At the elbow end of a painting robot's upper arm, a round pocket holds the screws that join the arm to its reducer. Overspray would fill their sockets, so the pocket needs a lid. The reducer behind has its own seal.

- The pocket is Ø124. Round it lies a flat ledge, Ø153, set into the arm's outer face.
- The ledge has four M3 threads, 8 mm deep, on a Ø138 circle at 45° to the arm's length.
- The screw heads inside end 32 mm below the ledge.
- Nothing may stand above the lid where a wiping cloth could catch.
- It carries no load, and comes off only when the joint is taken apart.
- Solvent vapour and frequent wiping; 200 a year.

With no load and ample depth below, a flat disc does the job. It is laser cut from 5052 sheet, which resists corrosion and takes paint. The countersinks are masked and stay bare, so that the screws earth the disc to the arm: insulated by its paint, it could be charged by wiping and spark in the solvent vapour.

The disc is Ø152, so it drops into the Ø153 ledge with 0.5 mm all round and rests on a ring 14 mm wide. Its four holes lie in the middle of that ring.

Thickness is 3 mm. The countersinks for the M3 heads are 1.7 mm deep, which leaves 1.3 mm of metal beneath them, and the heads finish flush for wiping. There is no groove or lip: the disc keeps paint off the screws, and the reducer behind has its own seal.

CAD program (FreeCAD, mm):

```python
"""Elbow cap."""

import math
import FreeCAD as App
import Part
from FreeCAD import Vector

HEAD_POCKET = (124, 152)
CAP_T = 3
CLEARANCE = {3: 3.4, 4: 4.5, 5: 5.5, 6: 6.6, 8: 9, 10: 11, 12: 13.5}


def polar(radius, angle):
    return Vector(radius * math.cos(math.radians(angle)), radius * math.sin(math.radians(angle)), 0)


def ring(radius, count, start=0):
    return [polar(radius, start + 360 * k / count) for k in range(count)]


def countersunk(points, size, depth):
    """Screw holes that go down from z = depth to z = 0, with 90 degree countersinks."""
    d = CLEARANCE[size]
    sink = round(2.24 * size + 0.1, 1)
    profile = [
        Vector(0, 0, depth),
        Vector(sink / 2, 0, depth),
        Vector(d / 2, 0, depth - (sink - d) / 2),
        Vector(d / 2, 0, 0),
        Vector(0, 0, 0),
    ]
    face = Part.Face(Part.makePolygon(profile + profile[:1]))
    tool = face.revolve(Vector(0, 0, 0), Vector(0, 0, 1), 360)
    return [tool.translated(point) for point in points]


def cap_points(pocket):
    return ring((pocket[0] + pocket[1]) / 4, 4, 45)


pocket = HEAD_POCKET

cap = Part.makeCylinder(pocket[1] / 2, CAP_T)
cap = cap.cut(countersunk(cap_points(pocket), 3, CAP_T))

result = cap
Part.show(result)
```
